This is the hidden skeleton of a robot's nodding head, 1.1 kg in all. Everything is measured from the middle of the nod axis, which runs along y; x is ahead, z up.

- **Left:** a servo horn bears on the part from inside at y 48.2, with four M3 threads on a 16 mm circle. A pivot sits outside on the same screws, centred by a 7.95 mm spigot.
- **Right:** a plain bush, 8 mm outside, at y -50.5.
- **Face shell:** four bosses end at x 68, y ±35, z ±17, for 2.9 mm screws.
- **Ears:** three M3 pillars a side start at y ±50.5, on a 30 mm radius with one at the top. Beside them go snap-in sockets of 7.5 × 6 mm at x 27, z 17 and 10 × 6 mm at x 28, z 3.
- **End stop:** a fixed shelf under the left side, x ±18, top at z -31.2, must stop the nod at 16°.

The servo, limited to 0.8 N m, stands between. 1,000 a year.

Two sides and a front at fixed distances make a U, so I bend it from 2.28 mm aluminium sheet. It is light on the nod servo and needs no tool.

The arms' outer faces lie at y ±50.5 and the web's front at x 68, where the ears and the face shell meet them. Both arms have an 8 mm hole on the axis, for the pivot's spigot on the left and the bush on the right. Bending would spoil their alignment, so they are drilled and reamed in line afterwards.

The lower edge is straight, 25 mm under the axis. Tilted by 16°, it just meets the corner of the shelf, either way, so the frame is its own stop. The arms rise to z 37 to carry the top pillars.

The sheet is too thin for good threads, so the pillars screw into clinch nuts in 4.2 mm holes. The sockets snap into rectangular cut-outs with 0.3 mm of play.

CAD program (build123d, mm):

```python
"""Head frame. About the middle of the nod axis."""

import math
from build123d import *

TRIM_WALL = 2  # small mouldings
DRAFT = math.tan(math.radians(1))


def peg(at, way, d, length, slope=DRAFT / 1.6):
    """A round boss or cored hole: d across where it starts, and opening by its draft along the way."""
    plane = Plane(origin=at, z_dir=way)
    return Solid.make_cone(d / 2, d / 2 + slope * length, length, plane) if slope else Solid.make_cylinder(d / 2, length, plane)


def polar(r, angle):
    return r * math.cos(math.radians(angle)), r * math.sin(math.radians(angle))


def corners(w, h, x=0, y=0):
    return [(x + i * w / 2, y + k * h / 2) for i in (1, -1) for k in (1, -1)]


def circle_of(d, count, start=45):
    return [polar(d / 2, start + 360 * k / count) for k in range(count)]


BEHIND = (-1, 0, 0)
LEFT = (0, 1, 0)
RIGHT = (0, -1, 0)
PLATE_T, FORK_T, BRACKET_T, TRAY_T = 4.76, 3.04, 2.66, 1.52  # steel sheet
NECK_PLATE_T, PANEL_T = 3.04, 2.28  # aluminium sheet
CLEAR_M3 = 3.4
CLINCH_M3 = 4.2
WHEEL_D = 125
TRACK = 198
AXLE_Z = WHEEL_D / 2
CHASSIS_Z = 88
CHASSIS_TOP = CHASSIS_Z + PLATE_T
WHEEL_MID = 43
DRIVE_Y = TRACK / 2 - WHEEL_MID  # inner face of a drive bracket
DRIVE_BRACKET_FOOT = DRIVE_Y + 24
DRIVE_BRACKET_DROP = 26
BATTERY = (151, 98, 95)
PAD_FITTED = 4
STRAP_END = 72
POST = 19.05
POST_X = -42
SHOULDER_Y = 100
SERVO_Y = 40.6
SCREEN_TILT = 13.5
SCREEN = Plane((125, 0, 313), LEFT, (math.cos(math.radians(SCREEN_TILT)), 0, math.sin(math.radians(SCREEN_TILT))))
DISPLAY_DEPTH = 22
CARRIER_X = 120
UPPER_TAB_X = 74
NECK_Z = 460
NECK_OUTLINE = [(100, 100), (44, 100), (30, 84), (-58, 84), (-74, 56)]
NECK_SHAFT_Z = (432, 539)
NOD_Z = 607
NOD_STOP, NOD_BRACKET_Y, NOD_BRACKET_W, NOD_SHELF_W = 16, 57.5, 24, 36  # carries the left pivot; the head frame meets its shelf at each stop
NOD_LUG = (35, 14)
NOD_LUG_Z = 560.5
YOKE_Z = NECK_SHAFT_Z[1] + TRIM_WALL
YOKE_Y = 28.7
FRAME_X, FRAME_Y, FRAME_H, FRAME_SCREWS, HORN_PCD = 68, 50.5, 50, corners(70, 34, 0, NOD_Z), 16
EAR_SCREWS = circle_of(60, 3, 90)
EAR_SOCKETS = {"lamp": (27, 17, 2), "speaker": (28, 3, 3)}
EAR_SOCKET_PITCH = 2.5
EAR_SOCKET_H = 6
BUSH_OD = 8  # housing bore


def carrier_x(z):
    """The middle of the carrier's leaning face at a height."""
    lean = math.radians(SCREEN_TILT)
    return SCREEN.origin.X - (DISPLAY_DEPTH + PANEL_T / 2) / math.cos(lean) - (z - SCREEN.origin.Z) * math.tan(lean)


CARRIER_KNEE = SCREEN.origin.Z + (carrier_x(SCREEN.origin.Z) - CARRIER_X + PANEL_T / 2) / math.tan(math.radians(SCREEN_TILT))
TRAY_HALF, STRAP_HALF = BATTERY[0] / 2 + 0.5 + TRAY_T / 2, BATTERY[1] / 2 + 0.5 + TRAY_T / 2
STRAP_TOP = TRAY_T + PAD_FITTED + BATTERY[2] + TRAY_T / 2
SHOULDER_WEB = POST_X + POST / 2 + FORK_T / 2
NOD_SHELF = NOD_Z - FRAME_H / 2 / math.cos(math.radians(NOD_STOP)) - NOD_SHELF_W / 2 * math.tan(math.radians(NOD_STOP)) - FORK_T / 2
PROFILES = {
    "drive bracket": (Plane.YZ, BRACKET_T, [(DRIVE_Y + BRACKET_T / 2, AXLE_Z - DRIVE_BRACKET_DROP), (DRIVE_Y + BRACKET_T / 2, CHASSIS_Z - BRACKET_T / 2), (DRIVE_BRACKET_FOOT, CHASSIS_Z - BRACKET_T / 2)]),
    "battery tray": (Plane.XZ, TRAY_T, [(-TRAY_HALF, 25), (-TRAY_HALF, TRAY_T / 2), (TRAY_HALF, TRAY_T / 2), (TRAY_HALF, 25)]),
    "battery strap": (Plane.YZ, TRAY_T, [(-STRAP_END, TRAY_T / 2), (-STRAP_HALF, TRAY_T / 2), (-STRAP_HALF, STRAP_TOP), (STRAP_HALF, STRAP_TOP), (STRAP_HALF, TRAY_T / 2), (STRAP_END, TRAY_T / 2)]),
    "shoulder bracket": (Plane.XY, FORK_T, [(26, SHOULDER_Y + FORK_T / 2), (SHOULDER_WEB, SHOULDER_Y + FORK_T / 2), (SHOULDER_WEB, SERVO_Y + FORK_T / 2), (42, SERVO_Y + FORK_T / 2)]),
    "screen carrier": (Plane.XZ, PANEL_T, [(CARRIER_X - 26, CHASSIS_TOP + PANEL_T / 2), (CARRIER_X - PANEL_T / 2, CHASSIS_TOP + PANEL_T / 2), (CARRIER_X - PANEL_T / 2, CARRIER_KNEE),
                                           (carrier_x(NECK_Z - PANEL_T / 2), NECK_Z - PANEL_T / 2), (38, NECK_Z - PANEL_T / 2)]),
    "neck plate": (Plane.XZ, NECK_PLATE_T, [(NECK_OUTLINE[-1][0], NECK_Z + NECK_PLATE_T / 2), (UPPER_TAB_X - NECK_PLATE_T / 2, NECK_Z + NECK_PLATE_T / 2), (UPPER_TAB_X - NECK_PLATE_T / 2, NECK_Z - 24)]),
    "yoke": (Plane.YZ, FORK_T, [(-YOKE_Y - FORK_T / 2, NOD_Z + 7), (-YOKE_Y - FORK_T / 2, YOKE_Z + FORK_T / 2), (YOKE_Y + FORK_T / 2, YOKE_Z + FORK_T / 2), (YOKE_Y + FORK_T / 2, NOD_Z + 42)]),
    "nod bracket": (Plane.YZ, FORK_T, [(YOKE_Y + 1.5 * FORK_T, NOD_LUG_Z - NOD_LUG[1] / 2), (YOKE_Y + 1.5 * FORK_T, NOD_SHELF), (NOD_BRACKET_Y + FORK_T / 2, NOD_SHELF),
                                       (NOD_BRACKET_Y + FORK_T / 2, NOD_Z + NOD_BRACKET_W / 2)]),
    "head frame": (Plane.XY, PANEL_T, [(-37, FRAME_Y - PANEL_T / 2), (FRAME_X - PANEL_T / 2, FRAME_Y - PANEL_T / 2), (FRAME_X - PANEL_T / 2, PANEL_T / 2 - FRAME_Y), (-37, PANEL_T / 2 - FRAME_Y)]),
}


def bent(name, width):
    """A strip of a width, bent to a profile."""
    plane, t, points = PROFILES[name]
    with BuildPart() as strip:
        with BuildSketch(plane):
            with BuildLine(mode=Mode.PRIVATE) as middle:
                FilletPolyline(*points, radius=1.5 * t)
            trace(middle.edges(), line_width=t)
        extrude(amount=width / 2, both=True)
    return strip.part


def ear_socket_size(ways):
    return (ways + 1) * EAR_SOCKET_PITCH, EAR_SOCKET_H


with BuildPart() as frame:
    add(bent("head frame", 80))
    with BuildSketch(Plane.XZ):
        with Locations((0, 6)):
            RectangleRounded(74, FRAME_H + 12, 10)
        Rectangle(FRAME_X + 1, FRAME_H, align=(Align.MIN, Align.CENTER))
        Circle(BUSH_OD / 2, mode=Mode.SUBTRACT)  # reamed H7; the bush comes oversize
        with Locations(*EAR_SCREWS):
            Circle(CLINCH_M3 / 2, mode=Mode.SUBTRACT)
        for x, z, ways in EAR_SOCKETS.values():
            with Locations((x, z)):
                RectangleRounded(*[size + 0.3 for size in ear_socket_size(ways)], 0.5, mode=Mode.SUBTRACT)
    extrude(amount=FRAME_Y + 1, both=True, mode=Mode.INTERSECT)
    add([peg((x, FRAME_Y, z), RIGHT, CLEAR_M3, PANEL_T, 0) for x, z in circle_of(HORN_PCD, 4)], mode=Mode.SUBTRACT)
    add([peg((FRAME_X, y, z - NOD_Z), BEHIND, CLEAR_M3, PANEL_T, 0) for y, z in FRAME_SCREWS], mode=Mode.SUBTRACT)

result = frame.part
```
